- Purpose: closes the gap between a sliding and a fixed cover over a lathe's guideways, so that chips and coolant stay out.
- Datum: lower crease of the sliding cover's wet face.
- Sliding face: 90 mm straight down from the crease; 540 mm upward at 30° to the horizontal; then 650 mm straight up. Its bend radii are 4 mm at the lower crease and 2 mm at the upper.
- Fixed cover: its inner face runs parallel, 6 mm outside, with radii of 2.5 and 5 mm.
- Motion: 416 mm at up to 500 mm/s, square to this section.
- Environment: water-based coolant, oil, sharp chips.
- Quantity: two a machine, 1,200 a year.

Chips collect at the creases, and separate strips would meet exactly there. I therefore build the wiper from three layers, a lip between two strips, and cut each in one piece that follows the whole bent gap, by water jet from flat sheet. No mould is needed, and the corners cost nothing extra.

The layers' thickness becomes the wiper's width: 11.5 mm along the travel, against 3 mm of height at the strips, so these do not roll over as the cover reverses; only the lip bends. NBR withstands the oil and coolant. The outer edge is glued to the fixed cover, which leaves the sliding face smooth.

At each crease the outer edge has the fixed cover's radius, and the lip's edge follows the sliding cover's bend 1 mm inside it, so no channel opens there. A solid block that just fills the 6 mm gap would not seal: folded covers this long stray by some 0.5 mm, which leaves a slit for coolant and fine chips, and wear widens it. A higher block is no cure: with rubber of 4 MPa, 0.5 mm of squeeze over 1,280 x 20 mm would take about 8.5 kN, and bow the covers apart. The wiper therefore seals with a thin lip: 1.5 mm sheet cut 7 mm high, so that it overlaps the sliding face by 1 mm, and still by 0.5 mm where the covers stray. It is glued between two strips of 5 mm sheet cut 3 mm high, which leave 4 mm of it free to lean over along the travel. That takes about 0.2 N/mm, or some 0.26 kN over 1,280 mm; where the covers give a little under it, the lip follows.

The strips are no thicker because the fixed cover on the left backs only 12 mm of the wiper's width, and all three layers must be glued to it. The model shows the lip free, so it runs 1 mm into the sliding cover. How true the folded covers are, and wear, still need a trial.

The part in build123d (millimetres):

```python
"""Way wiper. x runs along the travel, z upward; the brief's datum, the sliding cover's lower crease, lies at y = 110, z = 740."""

import math
from build123d import *

BED_SLOPE = 30
COVER_Y, COVER_Z, COVER_RUN = 110, 740, 540  # lower crease of the way covers, and their length up the slope
COVER_LOW = 650
COVER_TOP = 1660
T, THIN = 2.5, 2  # thickness of the fixed cover, and of the sliding one
X, Y, Z = Vector(1, 0, 0), Vector(0, 1, 0), Vector(0, 0, 1)
HERE = Location()
SLOPE = Pos(0, COVER_Y, COVER_Z) * Rot(BED_SLOPE, 0, 0)  # y up the bed's slope, z = 0 on the way covers
AXES = {"X": (Y, Z, X), "Y": (X, Z, Y), "Z": (X, Y, Z)}


def point(frame, *at):
    return (frame * Location(Vector(*at))).position


def heading(frame, way):
    return point(frame, way) - frame.position


def on_slope(along, above):
    return tuple(point(SLOPE, 0, along, above))[1:]


def rounded(corners, closed=True):
    """Lines and arcs through corners (u, v) or (u, v, radius)."""
    spots, runs, edges = [Vector(*c[:2]) for c in corners], [], []
    for k, (corner, p) in enumerate(zip(corners, spots)):
        if len(corner) > 2 and corner[2]:
            a, b = (spots[k - 1] - p).normalized(), (spots[(k + 1) % len(spots)] - p).normalized()
            half, r = math.radians(a.get_angle(b)) / 2, corner[2]
            runs.append([p + a * (r / math.tan(half)), p + (a + b).normalized() * (r / math.sin(half) - r), p + b * (r / math.tan(half))])
        else:
            runs.append([p])
    for k, run in enumerate(runs):
        following = runs[(k + 1) % len(runs)][0]
        if len(run) == 3:
            edges.append(Edge.make_three_point_arc(*run))
        if (closed or k + 1 < len(runs)) and (following - run[-1]).length > 1e-6:
            edges.append(Edge.make_line(run[-1], following))
    return Wire(edges)


def outline(*corners):
    return Face(rounded(corners))


def shifted(line, d):
    """An open line moved d to its left."""
    ways = [(Vector(*b[:2]) - Vector(*a[:2])).normalized() for a, b in zip(line, line[1:])]
    sides = [Z.cross(w) for w in [ways[0], *ways, ways[-1]]]
    return [tuple(Vector(*p[:2]) + (a + b) * (d / (1 + a.dot(b))))[:2] for p, a, b in zip(line, sides, sides[1:])]


def placed(sketch, axis, at, frame=HERE):
    u, v, w = AXES[axis]
    return sketch.moved(frame * Plane(w * at, u, u.cross(v)).location)


def pad(sketch, axis, a, b, frame=HERE, mode=Mode.ADD):
    """Extrudes one sketch or several from a to b along an axis of the frame."""
    extrude([placed(s, axis, a, frame) for s in (sketch if isinstance(sketch, list) else [sketch])], b - a, heading(frame, AXES[axis][2]), mode=mode)


def cover_line(above=0, low=COVER_LOW):
    """Section of the way covers, moved toward the work space."""
    y, z = on_slope(COVER_RUN, 0)
    return shifted([(COVER_Y, low), (COVER_Y, COVER_Z), (y, z), (y, COVER_TOP)], above)


WIPER_GAP = 6
LIP_T, LIP_LAP = 1.5, 1  # the lip is drawn free: it runs this far into the sliding cover
STRIP_T, STRIP_HEIGHT = 5, 3  # a strip on each side holds the lip's root


def layer(height):
    """Section of a layer that stands on the fixed cover; its free edge follows the sliding cover's bends."""
    under, over, lap = cover_line(WIPER_GAP - height), cover_line(WIPER_GAP), max(height - WIPER_GAP, 0)
    return outline(under[0], (*under[1], 2 * THIN - lap), (*under[2], THIN + lap), under[3], over[3], (*over[2], 2 * T), (*over[1], T), over[0])


with BuildPart() as part:
    pad(layer(STRIP_HEIGHT), "X", 0, 2 * STRIP_T + LIP_T)
    pad(layer(WIPER_GAP + LIP_LAP), "X", STRIP_T, STRIP_T + LIP_T)

result = part.part
```
